Inside an electric cylinder, a ball screw reaches into the hollow rod that it drives. Its free end needs steadying against whip.

Requirements:
- The screw ends in a 10 mm journal, 15 mm long, beyond a shoulder 15.9 mm in diameter. A circlip groove for a 10 x 1 ring begins 12.2 mm from the shoulder.
- The rod's bore is 22 mm, in stainless steel. The rod doesn't turn; it slides past at up to 305 mm/s.
- The screw turns at up to 3,600 rpm.
- Air must pass the part both ways as the rod moves, about 116 cm³/s.
- Only light side loads, from whip and the screw's own weight.
- 0 to 60 °C outside, with a film of grease at most.
- 3,000 a year.

The outside rubs a steel bore at up to 4 m/s under very little load, nearly dry. Acetal slides on stainless steel without scoring it. A plain ring at 3,000 a year is turned from rod, with no mould to pay for.

The ring is 21.5 mm outside, which leaves 0.25 mm a side: free to slide, yet a close limit on whip. The bore is 10.1 mm, a running fit on the journal. At 12 mm long it fills the space between shoulder and circlip with 0.2 mm to spare. The ring's edges are chamfered 0.5 mm, so the rod's end slides over it easily.

The gap round the outside has only 17 mm² for air. Three 2.5 mm holes, drilled lengthwise on an 8 mm radius, add about 8 mm² beyond the part that the screw's shoulder covers. Air then moves at about 4.6 m/s.

The part in FreeCAD (millimetres):

```python
"""Tip bushing."""

import FreeCAD as App
import Part
from FreeCAD import Vector

EDGE = 0.5
TIP_BUSHING_BORE = 10.1
TIP_BUSHING_D = 21.5
TIP_BUSHING_L = 12
TIP_VENTS, TIP_VENT_D, TIP_VENT_R = 3, 2.5, 8


def ring(bore, outside, z0, z1, edge):
    """A ring with its four edges broken."""
    body = Part.makeCylinder(outside / 2, z1 - z0, Vector(0, 0, z0))
    body = body.cut(Part.makeCylinder(bore / 2, z1 - z0 + 2, Vector(0, 0, z0 - 1)))
    return body.makeChamfer(edge, [e for e in body.Edges if isinstance(e.Curve, Part.Circle)])


bushing = ring(TIP_BUSHING_BORE, TIP_BUSHING_D, 0, TIP_BUSHING_L, EDGE)
vent = Part.makeCylinder(TIP_VENT_D / 2, TIP_BUSHING_L + 2, Vector(TIP_VENT_R, 0, -1))
for i in range(TIP_VENTS):
    bushing = bushing.cut(vent.rotated(Vector(0, 0, 0), Vector(0, 0, 1), i * 360 / TIP_VENTS))

result = bushing
Part.show(result)
```
